- Holds a plastic bearing bush in the end of a hose reel and makes the bush turn with the reel. One is fitted at each end.
- Datum: the reel's axis.
- Bush spigot: 36.1 mm in diameter with two parallel flats 33.1 mm apart.
- Behind the plate: a 2 mm sheet flange, flat to 76 mm radius, backed by the end of a drum tube 130 mm outside and 125 inside.
- Three M6 tie rods at 58.5 mm radius, 120 degrees apart, with one in line with the normal to the flats. Their nuts bear on this plate.
- Load on one bush: up to 400 N across the axis; friction torque up to 2 N m. The reel's drag spring also presses the bush's head onto this plate, along the axis, with about 200 N.
- Outdoors, wet.
- 400 a year.

The tie rods pull inside the drum's wall, so their nuts would dish a 2 mm flange on its own. A 3 mm mild steel disc of 144 mm reaches 7 mm past the drum's outside and carries the clamping force over onto the tube's end. It also stays within the flange's flat area.

The bush's seat copies the spigot but is 0.1 mm smaller, 36 mm with flats 33 apart. The bush presses in tight, and the flats carry the friction torque without a screw or key. Across the axis the seat bears 400 / (36 × 3) = 3.7 MPa, which is easy for plastic.

Three 6.6 mm holes take the rods. The disc also has a 10 mm round hole and a 12 x 18 mm window.

Everything is a flat outline, so it is laser cut in one pass and powder coated with the bush's seat masked, to keep the press fit.

The model, in FreeCAD:

```python
"""Hub plate."""

from math import cos, radians, sin

import FreeCAD as App
import Part
from FreeCAD import Vector

SHEET_T = 3
HUB_PLATE_D = 144
BUSH_D = 36
BUSH_AF = 33
TIE_R = 58.5
TIE_ANGLES = (90, 210, 330)


def polar(r, angle):
    return Vector(r * cos(radians(angle)), r * sin(radians(angle)), 0)


def bush_seat(over=0):
    """Two flats turn the bush with its plate; the drag spring keeps it seated."""
    width = BUSH_AF + over
    flats = Part.makeBox(2 * BUSH_D, width, SHEET_T, Vector(-BUSH_D, -width / 2, 0))
    return Part.makeCylinder((BUSH_D + over) / 2, SHEET_T).common(flats)


window = Part.makeBox(12, 18, SHEET_T, Vector(55 - 12 / 2, -18 / 2, 0))
upright = [e for e in window.Edges if e.BoundBox.ZLength > SHEET_T / 2]
window = window.makeFillet(1.5, upright)
window.rotate(Vector(0, 0, 0), Vector(0, 0, 1), 60)

holes = [Part.makeCylinder(3.3, SHEET_T, polar(TIE_R, a)) for a in TIE_ANGLES]
holes.append(Part.makeCylinder(5, SHEET_T, polar(39, TIE_ANGLES[2])))

plate = Part.makeCylinder(HUB_PLATE_D / 2, SHEET_T)
plate = plate.cut(holes + [bush_seat(), window])

result = plate
Part.show(result)
```
